Please design the lid that closes the underside of a quadcopter's arm and holds the motor's speed controller. The arm is a glass-filled nylon channel that takes the rotor's load; the lid carries only the board.

x runs from the hinge axis, z from the lid's outer face. The channel's edge is at z = 2. It is 25 mm wide there, with 1.42 mm walls that lean inward 1° as they rise, from x = 48 to 103. At the hinge it ends in a round of 21 mm radius, where a pivot cup 37.5 mm wide must pass through the lid. A round motor pod of 21 mm radius stands at x = 134. Screw posts for 2.2 mm screws are at x = 24.5 and 108.5, y = ±7.5.

The board is 77 × 19 × 1.6 mm with holes at x = 31.5 and 101.5 on the middle line, for 2.2 × 6.5 mm screws. Its solder tails need 4 mm below. A 3 mm lamp must show downward beside the pod. Dew, −10 to 45 °C; 2,000 a year.

I mould the lid in the same glass-filled nylon as the channel, so both grow alike with heat and the seam stays closed. It is a flat 2 mm plate that follows the arm's outline, with its lower edges chamfered 0.6 mm.

Two posts of 4.6 mm diameter lift the board to z = 6.6, which leaves 4.6 mm for the solder tails. Their 1.8 mm pilots go 5.4 mm deep, since the screws reach 4.9 mm past the board. This way the board is wired on the lid before the arm is closed.

Along the straight part two lips, 1 mm thick and 1.8 mm high, fit inside the channel's walls with 0.13 mm play at the channel's edge and 0.10 mm at their tips, where the walls lean in. They place the lid and stop the walls from moving inward. A round opening of 38.3 mm lets the pivot cup through, and the other end is cut 0.3 mm clear of the pod. The 2.6 mm holes let the lid sit 0.2 mm off on its 2.2 mm screws, so an opening of 37.7 mm, which clears the cup by only 0.1 mm a side, could jam it. At 38.3 mm there is 0.4 mm a side, and the rim is 1.85 mm wide. The lamp sits in a 3.1 mm hole at x = 107.5.

CAD program (CadQuery, mm):

```python
"""Arm cover."""

import math
import cadquery as cq

ARM_L = 134
PILOT_D, PILOT_DEPTH, POST_D = 1.8, 5.6, 4.6  # for the 2.2 mm screws in plastic
TAPPING_CLEAR = 2.6
ROOT_R = 21
POD_R = 21
ARM_WALL = 1.4
CUP_OPENING_D = 38.3  # clears the pivot's cup by 0.4 a side, as the lid can sit 0.2 off on its screws
COVER_T = 2
SHOULDER_Y, WAIST_Y, WAIST_FROM, WAIST_TO = 15, 12.5, 48, 103
ARM_FLANK = [(22, SHOULDER_Y + 20, -20), (33, SHOULDER_Y - 20, 20), (WAIST_FROM, WAIST_Y + 20, -20), (WAIST_TO, WAIST_Y + 30, -30)]  # x, y, radius
COVER_SCREWS = [(x, side * 7.5) for x in (24.5, 108.5) for side in (1, -1)]
LIP_T, LIP_H, LIP_PLAY = 1, 1.8, 0.15
LAMP_X, LAMP_D = 107.5, 3
ESC_X = 70
ESC_Z = 6.6
ESC_HOLES = [(-38.5, 0), (31.5, 0)]
COVER_END = 118.5
UNDER_EDGE = 0.6


def tan(degrees):
    return math.tan(math.radians(degrees))


def polar(radius, degrees, centre=(0, 0)):
    return (centre[0] + radius * math.cos(math.radians(degrees)), centre[1] + radius * math.sin(math.radians(degrees)))


def outline(circles):
    """The belt that runs anticlockwise round circles (x, y, radius); a negative radius makes a hollow corner."""
    normals = [math.degrees(math.atan2(b[1] - a[1], b[0] - a[0]) - math.acos((a[2] - b[2]) / math.dist(a[:2], b[:2])))
               for a, b in zip(circles, circles[1:] + circles[:1])]
    on = lambda circle, angle: polar(circle[2], angle, circle)
    belt = cq.Workplane("XY").moveTo(*on(circles[0], normals[-1]))
    for k, circle in enumerate(circles):
        start, end = normals[k - 1], normals[k]
        sweep = (end - start) % 360 if circle[2] > 0 else -((start - end) % 360)
        if k > 0:
            belt = belt.lineTo(*on(circle, start))
        belt = belt.threePointArc(on(circle, start + sweep / 2), on(circle, end))
    return belt.close()


def boss(points, diameter, z_tip, z_root, draft=0.6):
    """Round posts that have their diameter at their free end."""
    height = z_tip - z_root
    return (
        cq.Workplane("XY", origin=(ESC_X, 0, z_root))
        .pushPoints(points)
        .circle(diameter / 2 + height * tan(draft))
        .extrude(height, taper=draft)
    )


ARM_PLAN = [(0, 0, ROOT_R), *[(x, -y, r) for x, y, r in ARM_FLANK], (ARM_L, 0, POD_R - 1.2), *ARM_FLANK[::-1]]

lip_y = WAIST_Y - ARM_WALL - LIP_PLAY - LIP_T / 2

cover = outline(ARM_PLAN).extrude(COVER_T).faces("<Z").edges().chamfer(UNDER_EDGE)
beyond_end = cq.Workplane("YZ", origin=(COVER_END, 0, 0)).rect(3 * POD_R, 3 * POD_R).extrude(2 * POD_R)
cover = cover.cut(beyond_end)

lips = (
    cq.Workplane("XY", origin=(0, 0, COVER_T))
    .pushPoints([((WAIST_FROM + WAIST_TO) / 2, side * lip_y) for side in (1, -1)])
    .slot2D(WAIST_TO - WAIST_FROM, LIP_T)
    .extrude(LIP_H)
)
pilots = (
    cq.Workplane("XY", origin=(ESC_X, 0, ESC_Z))
    .pushPoints(ESC_HOLES)
    .circle(PILOT_D / 2)
    .extrude(-(PILOT_DEPTH - 0.2))
)
cover = cover.union(lips).union(boss(ESC_HOLES, POST_D, ESC_Z, COVER_T)).cut(pilots)

openings = (
    cq.Workplane("XY")
    .circle(CUP_OPENING_D / 2)
    .pushPoints(COVER_SCREWS)
    .circle(TAPPING_CLEAR / 2)
    .pushPoints([(LAMP_X, 0)])
    .circle(LAMP_D / 2 + 0.05)
    .pushPoints([(ARM_L, 0)])
    .circle(POD_R + 2 * LIP_PLAY)
    .extrude(COVER_T)
)

result = cover.cut(openings)
```
